We need the lower deck of a quadcopter, 6,000 a year. Datum is its centre; the nose points to -y.

- Four arm clamps sit on the diagonals, 77 mm out. Each has a boss 9.7 mm along the arm by 7.7 across, 2 mm tall, and four M3 screws on 12 x 22.
- Leg sockets below at x = ±56, each 32.4 (x) x 34 (y), with four M3 on 25 x 27.
- Rail hangers below at (±30, ±50): two M2.5 each, 14 apart in x.
- Above, both M3: power board on 45 x 45, flight stack on 30.5 x 30.5.
- A plug holder snaps in from below at (46, 30). Its neck is 11 x 17.4, its tongues reach 18.4 in y and need 0.7 mm to spring, and its hooks span 2.15 mm.

Cables pass front and rear. Full thrust brings 2.25 N m to one clamp, shared with a second deck 28 mm above. A hard landing pushes each skid up with 45 N at x = ±121.5. It must insulate.

The plug holder's hooks span 2.15 mm, so the plate is 2 mm sheet. Phenolic laminate insulates under the power board and is routed in one outline with plain through-cuts.

The plate is a 144 mm square with its corners clipped 87 mm from the centre. That leaves 2.4 mm of sheet outside the outer clamp holes and no idle corner beyond them. Windows of 10 x 8 mm take the clamp bosses with 0.15 mm play a side, so the bosses set the place of each clamp. Its bearing is held by the screws: their 0.2 mm of play through plate and clamp, 12.5 mm from the middle, lets it turn 0.9° at most before they are tight, where the boss alone would allow 2.6°. Holes are 3.2 mm for M3 and 2.7 mm for M2.5.

The holder's window is 11.2 x 19.9 mm: close on the neck, with 0.75 mm at each end for the tongues. Two tapered openings pass cables at front and rear, with four 18 x 10 mm slots beside them.

Strength is the weak side. A hard landing puts about 45 x (121.5 - 39.8) / (34 x 2² / 6) = 162 MPa beside a leg socket, more than phenolic bears; before it is made, the material must change to 2 mm glass-epoxy sheet (FR4), which bears about 340 MPa in bending, 2.1 times that stress, and insulates at its cut edges too. Carbon sheet would conduct there, even under a film. At one motor's full thrust I estimate a margin of only 1.25 in phenolic.

The part in CadQuery (millimetres):

```python
"""Bottom plate."""

import math
import cadquery as cq

SHEET = 2
TUBE_D = 16
M3_CLEAR, M25_CLEAR = 3.2, 2.7
PLATE, PLATE_CORNER, PLATE_R = 144, 87, 5  # the clipped corners lie PLATE_CORNER from the middle
CLAMP_AT = 77
CLAMP_SCREWS = (12, 22)  # along and across the arm
WINDOW, WINDOW_R = (10, 8), 1.5
STACK_PITCH = 30.5  # flight stack standard
DECK_HOLE = (21, 29)
DECK_CENTRE_D, DECK_TIE, DECK_TIE_X = 6, (12, 3), 13
DECK_SLOT, DECK_SLOT_AT = (18, 10), (18, 63)
DECK_EGG = ((43, 8.3), (53.5, 4.5))  # cable opening: y and radius of its two ends
LEG_X = 56
LEG_SCREWS = (25, 27)
RAIL_X = 30
HANGER_Y = 50
HANGER_SCREWS = 14
HANGER_MIDDLE_D = 4.5
HOLDER_AT = (46, 30)
HOLDER_WINDOW = (11.2, 19.9)
PDB_PITCH = 45


def both(points):
    """The points and their mirror images across x = 0."""
    return sorted({(s * x, y) for x, y in points for s in (1, -1)})


def quarters(points):
    """The points in all four quarters."""
    return sorted({(x, s * y) for x, y in both(points) for s in (1, -1)})


def grid(pitch):
    return quarters([(pitch[0] / 2, pitch[1] / 2)])


LEG_HOLES = both([(LEG_X + x, y) for x, y in grid(LEG_SCREWS)])
BODY_HANGERS = quarters([(RAIL_X, HANGER_Y)])
BODY_HANGER_HOLES = [(x + s * HANGER_SCREWS / 2, y) for x, y in BODY_HANGERS for s in (-1, 1)]


def window(size):
    """A cutter for a window with rounded corners."""
    return cq.Workplane("XY").rect(*size).extrude(SHEET).edges("|Z").fillet(WINDOW_R)


def centre_plate():
    """The plate with its clipped corners, clamp windows and clamp screw holes."""
    clip = (
        cq.Workplane("XY")
        .rect(2 * PLATE_CORNER, 2 * PLATE_CORNER)
        .extrude(SHEET)
        .rotate((0, 0, 0), (0, 0, 1), 45)
    )
    body = (
        cq.Workplane("XY")
        .rect(PLATE, PLATE)
        .extrude(SHEET)
        .intersect(clip)
        .edges("|Z")
        .fillet(PLATE_R)
    )
    screws = cq.Workplane("XY").rarray(*CLAMP_SCREWS, 2, 2).circle(M3_CLEAR / 2).extrude(SHEET)
    clamp = window(WINDOW).union(screws).translate((CLAMP_AT, 0, 0))
    for angle in (45, 135, 225, 315):
        body = body.cut(clamp.rotate((0, 0, 0), (0, 0, 1), angle))
    return body


def tapered_slot(a, a_radius, b, b_radius):
    """Two circles on the y axis and the tangents between them."""
    sin = (a_radius - b_radius) / (b - a)
    cos = math.sqrt(1 - sin * sin)
    return (
        cq.Workplane("XY")
        .moveTo(-a_radius * cos, a + a_radius * sin)
        .threePointArc((0, a - a_radius), (a_radius * cos, a + a_radius * sin))
        .lineTo(b_radius * cos, b + b_radius * sin)
        .threePointArc((0, b + b_radius), (-b_radius * cos, b + b_radius * sin))
        .close()
        .extrude(SHEET)
    )


egg = tapered_slot(*DECK_EGG[0], *DECK_EGG[1])
plate = (
    centre_plate()
    .cut(egg)
    .cut(egg.rotate((0, 0, 0), (0, 0, 1), 180))
    .cut(window(HOLDER_WINDOW).translate((*HOLDER_AT, 0)))
)

result = (
    cq.Workplane("XY")
    .add(plate.val())
    .pushPoints(quarters([DECK_SLOT_AT]))
    .slot2D(*DECK_SLOT)
    .cutThruAll()
    .pushPoints(both([(DECK_TIE_X, 0)]))
    .slot2D(*DECK_TIE, 90)
    .cutThruAll()
    .pushPoints([(0, 0)])
    .circle(DECK_CENTRE_D / 2)
    .cutThruAll()
    .pushPoints(both([(LEG_X, 0)]))
    .circle(TUBE_D / 2)
    .cutThruAll()
    .pushPoints(LEG_HOLES + grid((PDB_PITCH, PDB_PITCH)) + grid((STACK_PITCH, STACK_PITCH)) + quarters([DECK_HOLE]))
    .circle(M3_CLEAR / 2)
    .cutThruAll()
    .pushPoints(BODY_HANGER_HOLES)
    .circle(M25_CLEAR / 2)
    .cutThruAll()
    .pushPoints(BODY_HANGERS)
    .circle(HANGER_MIDDLE_D / 2)
    .cutThruAll()
)
```
